This control flap steers and trims the left wing of a tailless drone, turning 25 degrees each way in sun and rain; 100 are needed a year. Its datum is the hinge axis at the inner bracket's face: the outer bracket's face is 333.6 mm outboard, a spar stands 8 mm ahead, and the wing's trailing edge lies 48 mm behind at the inner end and 47 mm at the outer, where the wing is about 13 and 10 mm thick at the hinge. Both hinges use 3 mm pins; the inner one is bonded into the flap, the outer one must let it grow by 1.3 mm. A forked rod with a 3 mm slot and a 2.5 mm shoulder screw drives it 76.3 mm outboard and 17 mm below the axis, with up to 68 N when the flap jams.

The flap must continue the wing's section, stay light and carry its own drive horn. Powder-printed PA12 does this in one hollow piece; it is built on end, and the pivots are reamed afterwards.

It is 331 mm long, which leaves 0.3 mm at the inner bracket and 2.3 mm at the outer, more than the growth. The nose is rounded about the hinge, so its gap to the wing hardly changes as it turns.

Walls are 0.9 mm. The ends stay solid for 13 mm, to hold pivot bores of 3.06 mm, 9 mm deep. A 6 mm web backs the horn. A channel runs through ends and web, so loose powder can leave both chambers.

The horn is 2.5 mm thick, to enter the fork's 3 mm slot. Its eye is 6.4 mm across, with a 2.5 mm hole. At 68 N the eye's sides carry 68 / (2 x 1.95 x 2.5) = 7 MPa, low for this nylon.

CAD program (CadQuery, mm):

```python
"""Elevon port: the left wing's control flap, drawn where it sits in the aircraft. x runs outboard from the aircraft's middle, y aft, z up.
The hinge axis at the inner bracket's face, the brief's datum, lies at (629.7, 36, -0.6)."""

import functools
import math
import cadquery as cq

EDGE = 0.8  # half the trailing edge's thickness
LEAN = 0.03  # draft at the leading edge
STATIONS = (0, 0.15, 0.35, 0.55, 0.75, 0.9, 1)
BODY_ROWS = [
    (0, -595, 570, 29.5, 75, 95, 78, 42, 37, 66, 70, 71, 64.5),
    (30, -584, 540, 28, 73, 93.5, 77.5, 40.5, 36, 64.5, 69.5, 69.5, 60),
    (58, -549, 420, 22.5, 64.5, 86, 75, 47, 31.5, 59.5, 66, 66, 58.5),
    (80, -507, 358, 18.5, 54, 73, 63, 39.5, 27, 52.5, 58.5, 56.5, 48.5),
    (102, -469, 310, 14.5, 41, 55, 47, 27.5, 22, 42.5, 47, 42.5, 34),
    (130, -429, 251, 11, 30, 41, 35.5, 19.5, 17, 32.5, 34.5, 29.5, 21.5),
    (170, -376, 185, 9.5, 23.5, 33, 29.5, 13.5, 13, 25.5, 25.5, 20, 15.5),
    (225, -313, 127, 8, 19, 27.5, 24.5, 11, 10, 20.5, 20.5, 15.5, 11.5),
    (290, -256, 90, 7.5, 17, 23.5, 20.5, 9.5, 7.5, 16.5, 17, 13, 9.5),
]
WING_ROOT = (370, -226, 84, 7, 16, 21, 17.5, 7.5, 7, 14.5, 15.5, 12.5, 9)
WING_TIP = (970, -116, 83, 5, 9.5, 11.5, 8.5, 3.5, 3.5, 7, 8, 6.5, 5)
ELEVON_X0 = 630
ELEVON_X1 = 961
HINGE_Y = 36
HINGE_Z = -0.6
ELEVON_WALL = 0.9
HINGE_BORE = 3.06
HINGE_DEPTH = 9
HORN_BORE = 2.5
SERVO_X = 706
HORN = 17


def spline(points):
    return cq.Edge.makeSpline(points, parameters=list(range(len(points))))


def lens(upper, lower):
    """A wire of two curves that run the same way, joined at both ends."""
    return cq.Wire.assembleEdges([
        spline(upper),
        cq.Edge.makeLine(upper[-1], lower[-1]),
        spline(lower[::-1]),
        cq.Edge.makeLine(lower[0], upper[0]),
    ])


def steps(a, b, n):
    return [a + (b - a) * k / n for k in range(n + 1)]


def fair(rows, t):
    """The row at t of the smooth curve that the rows control."""
    i = min(int(t), len(rows) - 4)
    f = t - i
    weights = ((1 - f) ** 3, 3 * f**3 - 6 * f * f + 4, -3 * f**3 + 3 * f * f + 3 * f + 1, f**3)
    return [sum(w * v for w, v in zip(weights, column)) / 6 for column in zip(*rows[i:i + 4])]


def solve(f, low, high):
    """Where the rising function f passes zero."""
    for _ in range(32):
        mid = (low + high) / 2
        low, high = (mid, high) if f(mid) < 0 else (low, mid)
    return mid


ROWS = [(-BODY_ROWS[1][0], *BODY_ROWS[1][1:]), *BODY_ROWS,
        *[[a + (b - a) * f for a, b in zip(WING_ROOT, WING_TIP)] for f in (0, 0.2, 0.6, 1, 1.4, 1.8)]]


@functools.cache
def row(x):
    return fair(ROWS, solve(lambda t: fair(ROWS, t)[0] - abs(x), 0, len(ROWS) - 3))


def surface(x, s, side):
    """y and distance from the chord plane at the root s of the chord; side 1 is the top, -1 the underside."""
    _, front, rear, *offsets = row(x)
    heights = (0, *(offsets[:5] if side > 0 else offsets[5:]), EDGE)
    z = sum(h * math.prod((s - b) / (a - b) for b in STATIONS if b != a) for a, h in zip(STATIONS, heights))
    return front + (rear - front) * s * (s + LEAN) / (1 + LEAN), z


def skin(x, s, side, depth):
    """The point that lies depth under the outside."""
    y, z = surface(x, s, side)
    ys, zs = (a - b for a, b in zip(surface(x, s + 1e-4, side), surface(x, s - 1e-4, side)))
    yx, zx = (a - b for a, b in zip(surface(x + 0.5, s, side), surface(x - 0.5, s, side)))
    run = math.hypot(ys, zs)
    inward = depth * math.hypot(1, (yx * zs - zx * ys) / run) / run
    return x, y + zs * inward, side * (z - ys * inward)


def root_at(x, y, side, depth):
    return solve(lambda s: skin(x, s, side, depth)[1] - y, 0, 1)


def height(x, y, side=1, depth=0):
    return skin(x, root_at(x, y, side, depth), side, depth)[2]


def strip(x, depth, y0, y1):
    """The section at x between y0 and y1, depth inside the skins."""
    return lens(*[[cq.Vector(x, y, height(x, y, side, depth)) for y in steps(y0, y1, 4 + int(y1 - y0) // 25)] for side in (1, -1)])


def elevon_section(x, wall=0):
    top, bottom = ([cq.Vector(x, y, height(x, y, side, wall)) for y in steps(HINGE_Y, row(x)[2] - 15 * wall, 5)] for side in (1, -1))
    front = cq.Vector(x, HINGE_Y - (top[0].z - bottom[0].z) / 2, (top[0].z + bottom[0].z) / 2)
    return cq.Wire.assembleEdges([
        spline(top),
        cq.Edge.makeLine(top[-1], bottom[-1]),
        spline(bottom[::-1]),
        cq.Edge.makeThreePointArc(bottom[0], front, top[0]),
    ])


def make_elevon_port():
    eye = HINGE_Z - HORN
    body = cq.Workplane(obj=cq.Solid.makeLoft([elevon_section(x) for x in (ELEVON_X0, ELEVON_X1)], True))
    for x0, x1 in ((ELEVON_X0 + 13, SERVO_X - 3), (SERVO_X + 3, ELEVON_X1 - 13)):
        body = body.cut(cq.Workplane(obj=cq.Solid.makeLoft([elevon_section(x, ELEVON_WALL) for x in (x0, x1)], True)))
    slot = cq.Solid.makeLoft([strip(x, 1.5, HINGE_Y + 6, HINGE_Y + 20) for x in (ELEVON_X0 - 1, ELEVON_X1 + 1)], True)
    body = body.cut(cq.Workplane(obj=slot))

    # horn
    outline = (
        cq.Sketch()
        .polygon([
            (HINGE_Y + 1, HINGE_Z - 5.1),
            (HINGE_Y - 2.9, eye + 0.8),
            (HINGE_Y + 2.4, eye - 1.8),
            (HINGE_Y + 18, HINGE_Z - 3.7),
            (HINGE_Y + 1, HINGE_Z - 5.1),
        ])
        .push([(HINGE_Y, eye)])
        .circle(3.2)
        .circle(HORN_BORE / 2, mode="s")
        .reset()
        .clean()
    )
    horn = cq.Workplane("YZ", origin=(SERVO_X, 0, 0)).placeSketch(outline).extrude(1.25, both=True)
    body = body.union(horn)

    for x, depth in ((ELEVON_X0, HINGE_DEPTH), (ELEVON_X1, -HINGE_DEPTH)):
        body = body.cut(cq.Workplane("YZ", origin=(x, HINGE_Y, HINGE_Z)).circle(HINGE_BORE / 2).extrude(depth))
    return body


result = make_elevon_port()
```
